A welding robot's turret turns on its base between two ends of travel. If the controller fails, this part, hanging from the turret, meets a block on the base and ends the motion. 300 a year are needed.

Heights are measured down from the floor of its seat:
- Seat: a 20 mm reamed hole in an iron lug, open downward, 25 mm deep, 172 mm from the turning axis. Its floor is 8.5 mm thick with a 9 mm hole, reached from above.
- Block: from 58 to 80 mm down.
- A bought polyurethane sleeve, 19.6 mm bore, 30 mm outside, 20 mm long, must sit level with the block and not drop off.
- A crash at full speed brings 190 J. The stop has to give way, and load lug and block with no more than 15 kN.
- It must be changed from outside in minutes.

A stop that gives way and is then thrown away should be cheap and ductile. So this is a turned pin of S355, zinc-plated and left soft, with a neck at which it bends.

The shank is 19.96 mm, a sliding fit in the 20 mm seat. The sleeve meets the block about 42 mm below the seat's mouth. S355 of this thickness yields from 345 MPa, so there a shank without a neck would bend at 20³/6 × 345 / 42 ≈ 11 kN, and at 9 kN once its head lands, 10 mm lower. Both are under the 15 kN allowed, but the load wouldn't stay there. As the pin leans, it comes to bear on the block's top edge, only 33 mm below the mouth, and the bent steel hardens toward its strength of 470 to 630 MPa. The load would then climb to 20³/6 × 470 / 33 ≈ 19 kN, and to 25 kN with the strongest bar, which overloads lug and block by 4 to 10 kN.

So the shank is turned down to 16 mm over the 15 mm below the seat's mouth, with a 2 mm radius beyond each end, since a sharp corner would start a tear. This neck starts to bend at 16³/6 × 345 / 42 ≈ 5.6 kN. It loads lug and block with 16³/6 × 630 / 33 ≈ 13 kN at most, and keeps the bend out of the seat, so that a bent pin still comes out. To take all 190 J, it would bend by up to 190 / (16³/6 × 0.345) = 0.81 rad, some 46°, and still catch the block. That holds only if the stop circuit has cut the swivel drive: its peak of 1,150 N m pushes with 1.15 / 0.172 ≈ 6.7 kN, more than the 5.6 kN at which the neck starts to bend, and could force the pin past the block. Sleeve and brake take a share; how much is to be tested, and the test must also show that the neck doesn't tear.

The pin is 78 mm long, so it ends 2 mm short of the block's foot. A head 24 mm wide and 2 mm thick keeps the sleeve on and places it against the block. The top end has an M8 thread 15 mm deep, for one screw through the lug. With that screw out, the pin drops from its seat, and thanks to the neck a bent one does too.

CAD program (build123d, mm):

```python
"""Swivel stop pin, head down: z = 0 is the underside of the head, and the floor of the seat lies at z = 78.
DRUM_H, STOP_Z and STOP_FOOT are heights above the underside of the robot's base."""

import math
from typing import NamedTuple
from build123d import *

PITCH = {3: 0.5, 4: 0.7, 5: 0.8, 6: 1, 8: 1.25, 10: 1.5, 12: 1.75, 14: 2}
CLEAR = {3: 3.4, 4: 4.5, 5: 5.5, 6: 6.6, 8: 9, 10: 11, 12: 13.5, 14: 15.5}
SINK = 2.24  # ISO 10642 head, in thread diameters
DRILL_POINT = 140
LEAD = 0.5
PLAY = 0.04  # round a pilot that slides into a turned or bored seat
NOTCH_W, NOTCH_DEPTH, NOTCH_L = 2, 1.5, 8  # of a zero mark; this pin has none
WAYS = {"+X": (1, 0, 0), "-X": (-1, 0, 0), "+Y": (0, 1, 0), "-Y": (0, -1, 0), "+Z": (0, 0, 1), "-Z": (0, 0, -1)}


def facing(way, x=0, y=0, z=0):
    """The plane through (x, y, z) that looks that way."""
    return Plane((x, y, z), (0, 1, 0) if "X" in way else (1, 0, 0), WAYS[way])


class Holes(NamedTuple):
    """A hole pattern. kind: plain, reamed, tapped (depth is the thread's), or sunk (for a countersunk screw of that size)."""
    plane: Plane
    points: list
    size: float
    depth: float
    kind: str = "plain"
    through: bool = True
    counterbore: tuple = (0, 0)

    def seats(self, lift=0):
        """Where the screws' heads bear."""
        return [self.plane.location * Pos(x, y, lift - self.counterbore[1]) for x, y in self.points]


def tapped(plane, points, size, depth, through=False):
    return Holes(plane, points, size, depth, "tapped", through)


DRUM_H = 190
STOP_R = 172
STOP_Z = 245
STOP_D = 20
STOP_FOOT = DRUM_H + 2
STOP_SEAT = Holes(facing("-Z", -STOP_R, 0, STOP_Z), [(0, 0)], STOP_D, 25, "reamed", False)
STOP_L = STOP_Z + STOP_SEAT.depth - STOP_FOOT
STOP_HEAD = (24, 2)
STOP_NECK = (16, 15, 2)  # diameter, length below the seat's mouth, and the radius beyond each end; here the pin bends in a crash
STOP_PIN = [(0, 0), (STOP_HEAD[0] / 2, 0, LEAD), (STOP_HEAD[0] / 2, STOP_HEAD[1]), ((STOP_D - PLAY) / 2, STOP_HEAD[1]), ((STOP_D - PLAY) / 2, STOP_L, 1), (0, STOP_L)]
STOP_TAP = tapped(facing("+Z", z=STOP_L), [(0, 0)], 8, 15)


def outline(points):
    """The corners of a turned outline; a third number chamfers its corner."""
    out = []
    for before, (r, z, *edge), after in zip(points[-1:] + points[:-1], points, points[1:] + points[:1]):
        for other in (before, after) if edge else ():
            step = edge[0] / math.hypot(other[0] - r, other[1] - z)
            out.append((r + (other[0] - r) * step, z + (other[1] - z) * step))
        out += [] if edge else [(r, z)]
    return out


def half_section(plane):
    return Plane(plane.origin, plane.x_dir, -plane.y_dir)


def turned(points, plane=Plane.XY, mode=Mode.ADD):
    """Revolves a (radius, height) outline about the plane's normal."""
    with BuildSketch(half_section(plane)) as section:
        Polygon(*outline(points))
    return revolve(section.sketch, Axis(plane.origin, plane.z_dir), mode=mode)


def drill(*patterns):
    """Cuts hole patterns; a blind thread's core hole runs three pitches deeper and ends in the drill's point."""
    for h in patterns:
        r, wide, sunk = h.size / 2, h.counterbore[0] / 2, h.counterbore[1]
        if h.kind == "sunk":
            top, r = SINK * h.size / 2, CLEAR[h.size] / 2
            wall = [(top + 1, 1), (r, r - top), (r, -h.depth)]
        elif wide:
            wall = [(wide, 0), (wide, -sunk), (r, -sunk), (r, -h.depth)]
        else:
            wall = [(r, 0), (r, -h.depth)]
        end = -h.depth
        if h.kind == "tapped" and not h.through:
            core, end = (h.size - PITCH[h.size]) / 2, -h.depth - 3 * PITCH[h.size]
            wall += [(core, -h.depth), (core, end)]
            end -= core / math.tan(math.radians(DRILL_POINT / 2))
        with BuildPart(mode=Mode.PRIVATE) as tool:
            turned([(0, wall[0][1]), *wall, (0, end)])
        add([h.plane.location * Pos(x, y) * tool.part for x, y in h.points], mode=Mode.SUBTRACT)


def notch(*marks):
    for m in marks:
        with BuildSketch(Plane(m.at(NOTCH_L / 2), WAYS[m.way], m.plane.z_dir)) as slot:
            SlotOverall(NOTCH_L, NOTCH_W)
        extrude(slot.sketch, -NOTCH_DEPTH, mode=Mode.SUBTRACT)


def lathe_piece(points, *patterns, marks=()):
    with BuildPart() as part:
        turned(points)
        drill(*patterns)
        notch(*marks)
    return part.part


def make_stop_pin():
    (d, length, radius), mouth = STOP_NECK, STOP_Z - STOP_FOOT
    with BuildPart() as part:
        add(lathe_piece(STOP_PIN, STOP_TAP))
        # the neck's groove, from its floor out past the shank
        with BuildSketch(half_section(Plane.XY)) as groove:
            with Locations((d, mouth - length / 2)):
                RectangleRounded(d, length + 2 * radius, radius)
        revolve(groove.sketch, Axis.Z, mode=Mode.SUBTRACT)
    return part.part


result = make_stop_pin()
```
